Six leaf-spring arms hold down a processor's cold plate, each pulled by a screw with a 5 mm shank and a 9 mm flat head. When tight, an arm tilts by about 3 degrees under its head and pulls with up to 330 N. This piece goes on the shank between head and arm, and must let the arm tilt without the head's edge digging in. The arm is 10 mm wide at the screw and its eye is 5.6 mm across. There is 2 mm of height under the head, and any error in the piece's thickness adds straight to the spring's travel of 1.7 mm. A worker drops it on by hand when the plate is assembled, and in use it sits in dry air inside a server; 120,000 a year.

A plain ring with round edges is enough: the tilted arm meets its rim and rocks there. I make it 7.6 mm across, smaller than the head, so the contact stays closer to the screw and leaves the arm a longer lever. Both outer edges are rounded by 0.4 mm, so it works either way up and nobody has to sort it.

The bore is 5.3 mm, an easy fit on the shank. The ring is 2 mm wider than the eye, so it can't sink into it.

At 120,000 a year it is upset from C10C wire and pierced on a header, then blackened against rust. The thickness is 1.4 mm and has to be even: 0.1 mm out is 6% of the arm's travel, and so of its force.

The part in CadQuery (millimetres):

```python
"""Collar. Its round edges let the bent arm rock under the head."""

import cadquery as cq

COLLAR_D, COLLAR_BORE, COLLAR_T, COLLAR_EDGE = 7.6, 5.3, 1.4, 0.4


def flat_ring(d, bore, thickness):
    return cq.Workplane("XY").circle(d / 2).circle(bore / 2).extrude(thickness)


result = (
    flat_ring(COLLAR_D, COLLAR_BORE, COLLAR_T)
    .edges("%CIRCLE")
    .edges(cq.selectors.RadiusNthSelector(-1))
    .fillet(COLLAR_EDGE)
)
```
